Four of these carry power and signals from a server's pins to a fan's leads; 400,000 are needed a year.
- Pin: 0.64 mm square, entering along the contact, its tip 5.4 mm behind the plug's nose.
- Lead: 22 AWG, 1.3 mm over its insulation. It must hold on both copper and insulation.
- Housing cell: open at the rear, 15.8 mm behind the nose, and closed 3.2 mm behind it except for the pin's hole. It is 2.04 mm wide and 2.6 mm high at the rear, and 1.8 mm wide and 2.38 mm high at the front. The pin's axis lies 1.73 mm from the cell's outer wall at the rear, and 1.62 mm at the front.
- That wall has a 1 mm wide slot, open from the nose to 3.6 mm behind it, for locking. A groove of the same width leads to it from the rear; its mouth slopes from 0.5 mm deep to about 0.12 mm over the first millimetre, and so lifts whatever locks.
- 3.2 A continuous, air up to 45 °C, plugged live now and then for years.

One strip of 0.25 mm C260 brass can be spring, conductor and crimp together, and a progressive die suits the quantity. Gold plating keeps the low contact force reliable.

Two beams narrow to a 0.30 mm gap, so a 0.64 mm pin spreads each by 0.17 mm. With 5.2 mm of free length, that gives 3 × 110,000 × 0.0024 × 0.17 / 5.2³, just under 1 N per beam. Their tips flare to almost 0.8 mm to take the pin in. At their narrowest the beams carry 3.2 A through 2 × 0.25 × 1.45 = 0.73 mm², or 4.4 A/mm².

Behind a stiff U-shaped box come a conductor crimp and an insulation crimp. Low necks between them keep crimping from distorting the box.

The floor of the channel runs on as a 0.8 mm wide lance, whose end turns out 0.58 mm into the housing's slot. The beams are cut away by 0.4 mm above it, so it can lift on the way in.

The model, in FreeCAD:

```python
"""Contact. Along x: two crimps, a low neck that keeps crimping from the box, two beams that pinch the server's pin, and between them a lance that hooks in the housing.
x = 0 is the rear end of the insulation crimp, 15.4 mm behind the plug's nose; z = 0 is the outside of the floor, 0.1 mm off the cell's outer wall at the rear."""

import math
import FreeCAD as App
import Part
from FreeCAD import Vector

PIN = 0.64
STRIP, BEND_R, CONTACT_W, CONTACT_H, STUB = 0.25, 0.2, 1.7, 2.3, 0.3
GRIP_END, CRIMP, CRIMP_END, BOX, BOX_END, NECK_H, CRIMP_H = 1, 1.5, 3.4, 4.4, 6, 1.2, 1.7
CHANNEL = [(0, GRIP_END, CONTACT_H), (GRIP_END, CRIMP, NECK_H), (CRIMP, CRIMP_END, CRIMP_H), (CRIMP_END, BOX, NECK_H), (BOX, BOX_END, CONTACT_H)]
LANCE_L, LANCE_H, LANCE_W = 5.8, 0.58, CONTACT_W - 2 * (BEND_R + STRIP)
BEAM_ROOT, BEAM_L, PINCH, MOUTH_L, MOUTH_ANGLE = 0.6, 5.2, PIN - 0.34, 0.5, 35
BEAM_ANGLE = math.degrees(math.asin((CONTACT_W / 2 - STRIP - PINCH / 2) / (BEAM_L - BEAM_ROOT)))
RELIEF_X, RELIEF = BOX_END + 2.5, 0.4


def block(x0, x1, y0, y1, z0, z1):
    return Part.makeBox(x1 - x0, y1 - y0, z1 - z0, Vector(x0, y0, z0))


def fillet_along_x(shape, radius):
    edges = [e for e in shape.Edges if abs(e.tangentAt(e.FirstParameter).x) > 0.99]
    return shape.makeFillet(radius, edges)


def polar(length, angle):
    return Vector(length * math.cos(math.radians(angle)), length * math.sin(math.radians(angle)), 0)


contact = fillet_along_x(block(0, BOX_END, -CONTACT_W / 2, CONTACT_W / 2, 0, 2 * CONTACT_H), BEND_R + STRIP)
inner_w = CONTACT_W - 2 * STRIP
contact = contact.cut(fillet_along_x(block(0, BOX_END, -inner_w / 2, inner_w / 2, STRIP, STRIP + 2 * CONTACT_H), BEND_R))
for start, end, height in CHANNEL:  # the crimps are rolled shut on their lead; drawn open
    contact = contact.cut(block(start, end, -CONTACT_W, CONTACT_W, height, 2 * CONTACT_H))

hook = BOX_END + LANCE_L


def lance_point(x, z):
    return Vector(x, -LANCE_W / 2, z)


def bend(start, end, radius):
    middle = lance_point(hook - BEND_R + radius * math.sqrt(0.5), -BEND_R + radius * math.sqrt(0.5))
    return Part.Arc(start, middle, end).toShape()


under = [lance_point(-STUB, STRIP), lance_point(-STUB, 0), lance_point(hook - BEND_R, 0)]
tip = [
    lance_point(hook, -BEND_R),
    lance_point(hook, -LANCE_H),
    lance_point(hook + STRIP, -LANCE_H),
    lance_point(hook + STRIP, -BEND_R),
]
top = lance_point(hook - BEND_R, STRIP)
outline = Part.Wire(
    Part.makePolygon(under).Edges
    + [bend(under[-1], tip[0], BEND_R)]
    + Part.makePolygon(tip).Edges
    + [bend(tip[-1], top, BEND_R + STRIP)]
    + [Part.LineSegment(top, under[0]).toShape()]
)
lance = Part.Face(outline).extrude(Vector(0, LANCE_W, 0))

root = Vector(BOX_END + BEAM_ROOT, CONTACT_W / 2 - STRIP, BEND_R + STRIP)
pinch = root + polar(BEAM_L - BEAM_ROOT, -BEAM_ANGLE)
inside = [root - Vector(BEAM_ROOT, 0, 0), root, pinch, pinch + polar(MOUTH_L, MOUTH_ANGLE - BEAM_ANGLE)]
outside = [inside[-1] + polar(STRIP, 90 + MOUTH_ANGLE - BEAM_ANGLE)] + [p + Vector(0, STRIP, 0) for p in inside[-2::-1]]
beam = Part.Face(Part.makePolygon(inside + outside + inside[:1])).extrude(Vector(0, 0, CONTACT_H - BEND_R - STRIP))

contact = contact.multiFuse([lance, beam, beam.mirror(Vector(0, 0, 0), Vector(0, 1, 0))])
contact = contact.cut(block(RELIEF_X, hook, -1, 1, STRIP + 0.1, BEND_R + STRIP + RELIEF))  # room for the lance to lift under the beams

result = contact.removeSplitter()
Part.show(result)
```
